Needed: the visible cover of a television's steel stand, 100,000 a year. Heights are from the table, x from the centre (right seen from the front), y back from the screen's face, in mm.

- Base plate: top at 12.5, bowed front at y -77.5, back at y 203 with R36.5 corners, 347 wide near y 4, sides closing at 14 degrees. Screw holes for 2.9 mm screws from below: (±125, 12), (±70, 180).
- Two posts, 30 square with R4 corners, at (±100, 82.4), run up into the set. Nut heads stand 1 proud of them, and the cover goes on from above. Other hardware ends at 19: a sole under each post, 44 wide and 72 deep, centred on it, and two ribs pressed up in the plate, at x ±32 to ±58, y -35 to 165.
- The set's underside is 83 up. It has one notch, 18 wide, at x 40, from y 73 back and up to 97. The cover must use it to stop the stand going in back to front.
- It bears a hand leaning on the foot.

One ABS moulding, coloured silver throughout, hides plate and posts. It goes on from above, so it is open below, and its outer walls narrow upward to leave the mould: 2 degrees on the foot, 4 on the neck.

The wall is 2.5 mm. The foot's top at 24.5 mm leaves its inner face at 22, clear of the hardware, and the skirt comes down to 11 to hide the plate's edge. Four bosses reach down to the plate and take the screws. Ribs of 1.6 mm reach it too, so a hand on the foot presses on steel.

The neck ends at 81 mm, 2 mm short of the set. Its two openings are 33.2 mm square, which clears the nut heads by 0.6 mm. On top, at x 40, stands a spur that rises to 93 mm into the notch. With the stand turned round, the spur meets closed wall and the posts stop short. The sprue sits on its top, where the set hides the mark.

CAD program (CadQuery, mm):

```python
"""Stand cover."""

from math import copysign, cos, radians, sin, sqrt, tan
import cadquery as cq


def pairs(*places):
    """Each place, and its mirror image on the other side."""
    return [(side * x, *rest) for x, *rest in places for side in (-1, 1)]


def corners(x, y):
    return pairs((x, -y), (x, y))


RIB = 1.6
BIG, SMALL = 3.9, 2.9  # screws for plastic
PILOT = {BIG: 3.05, SMALL: 2.25}
VESA = corners(100, 100)
ARM_X = VESA[1][0]
ARM_TOP = 100
ARM_T = 1.6
FOOT_W, FOOT_Y, FOOT_BOW, FOOT_DEPTH, FOOT_SIDE, FOOT_Z = 355, 2, 83, 287.5, 14, (11, 24.5)
FOOT_R, COVER_WALL = (3, 40), 2.5  # front and rear corners
NECK, NECK_TOP = (256, 56, 10), 81
SPUR, SPUR_X, SPUR_TOP = (15, 15, 4), 40, 93  # a spur on the neck meets a notch of the cabinet, and keeps out a stand that is turned round
BASE_Z = 10
BASE_T = 2.5
COVER_SCREWS = pairs((125, 12), (70, 180))
POST = 30
POST_R = 4
RIVET_NUT_HEAD = (10, 1)
POST_Y = ARM_TOP - ARM_T - RIVET_NUT_HEAD[1] - POST / 2
POSTS = pairs((ARM_X, POST_Y))


def block(w, h, r, z0, z1, draft=0):
    """A block w x h with corners r at z0, which narrows by draft on its way to z1."""
    outline = cq.Sketch().rect(w, h)
    if r:
        outline = outline.vertices().fillet(r).reset()
    plane = cq.Plane((0, 0, z0), (1, 0, 0), (0, 0, z1 - z0))
    return cq.Workplane(plane).placeSketch(outline).extrude(abs(z1 - z0), taper=draft)


def peg(d, z0, z1, draft=0):
    """A round peg, d across at z1, which widens by draft toward z0."""
    start, direction, length = cq.Vector(0, 0, z0), cq.Vector(0, 0, z1 - z0), abs(z1 - z0)
    if draft:
        solid = cq.Solid.makeCone(d / 2 + length * tan(radians(draft)), d / 2, length, start, direction)
    else:
        solid = cq.Solid.makeCylinder(d / 2, length, start, direction)
    return cq.Workplane(obj=solid)


def boss(d, z0, z1, root=0.6):
    """A drafted peg that grows out of a wall at z0 with a round root."""
    return (
        peg(d + 6 * root, z0, z0 - copysign(0.3, z1 - z0))
        .union(peg(d, z0, z1, 1))
        .edges(cq.selectors.RadiusNthSelector(1))
        .fillet(root)
    )


def grown(size, by):
    return size[0] + 2 * by, size[1] + 2 * by, size[2] + by


def put(shape, places):
    """The shape at each place."""
    return cq.Workplane().pushPoints(places).eachpoint(lambda loc: shape.val().moved(loc))


def foot_plan(inset):
    """The foot's outline: a bowed front, and sides that run together toward the back."""
    back = FOOT_Y - FOOT_BOW + FOOT_DEPTH
    lean = radians(FOOT_SIDE)
    along, outward = cq.Vector(-sin(lean), cos(lean), 0), cq.Vector(cos(lean), sin(lean), 0)
    front_r, rear_r = FOOT_R[0], FOOT_R[1] - inset

    # the front corner's centre, seen from the centre of the bow
    bow_r = ((FOOT_W / 2) ** 2 + FOOT_BOW**2) / (2 * FOOT_BOW)
    bow = cq.Vector(0, FOOT_Y - FOOT_BOW + bow_r, 0)
    reach = bow_r - inset - front_r
    start = cq.Vector(FOOT_W / 2, FOOT_Y, 0) - outward * (inset + front_r) - bow
    b = start.dot(along)
    front = start + along * (-b - sqrt(b**2 - start.dot(start) + reach**2))

    rear_y = back - FOOT_R[1]
    rear = cq.Vector(FOOT_W / 2 - (rear_y - FOOT_Y) * tan(lean) - FOOT_R[1] / cos(lean), rear_y, 0)

    bow_end = bow + front * ((bow_r - inset) / reach)
    side_start = bow + front + outward * front_r
    side_end = rear + outward * rear_r
    back_end = rear + cq.Vector(0, rear_r, 0)
    return (
        cq.Workplane(origin=(0, 0, FOOT_Z[0]))
        .moveTo(-bow_end.x, bow_end.y)
        .threePointArc((0, FOOT_Y - FOOT_BOW + inset), (bow_end.x, bow_end.y))
        .tangentArcPoint((side_start.x, side_start.y), relative=False)
        .lineTo(side_end.x, side_end.y)
        .tangentArcPoint((back_end.x, back_end.y), relative=False)
        .lineTo(-back_end.x, back_end.y)
        .tangentArcPoint((-side_end.x, side_end.y), relative=False)
        .lineTo(-side_start.x, side_start.y)
        .tangentArcPoint((-bow_end.x, bow_end.y), relative=False)
        .close()
    )


def stand_form(inset):
    foot_top = FOOT_Z[1] - inset
    neck_root = cq.selectors.BoxSelector(
        (-NECK[0] / 2 - 1, POST_Y - NECK[1] / 2 - 1, foot_top - 0.01),
        (NECK[0] / 2 + 1, POST_Y + NECK[1] / 2 + 1, foot_top + 0.01),
    )
    return (
        foot_plan(inset)
        .extrude(foot_top - FOOT_Z[0], taper=2)
        .union(put(block(*grown(NECK, -inset), FOOT_Z[0] + 5, NECK_TOP - inset, 4), [(0, POST_Y)]))
        .edges(neck_root)
        .fillet(2 + inset)
        .faces(">Z")
        .edges()
        .fillet(4 - inset)
        .union(put(block(*grown(SPUR, -inset), NECK_TOP - 5, SPUR_TOP - inset, 4), [(SPUR_X, POST_Y)]))
    )


seat, roof = BASE_Z + BASE_T, FOOT_Z[1] - COVER_WALL
cover = (
    stand_form(0)
    .cut(stand_form(COVER_WALL))
    .union(put(boss(2.05 * SMALL, roof, seat), COVER_SCREWS))
    .union(put(block(RIB, 110, 0, roof, seat, 0.5), [(0, -10)]))
    .union(put(block(RIB, 70, 0, roof, seat, 0.5), [(0, 160), *pairs((90, 0))]))
    .cut(put(peg(PILOT[SMALL], seat, roof, 0.5), COVER_SCREWS))
    .cut(put(block(*grown((POST, POST, POST_R), RIVET_NUT_HEAD[1] + 0.6), NECK_TOP - COVER_WALL, NECK_TOP), POSTS))
)

result = cover
```
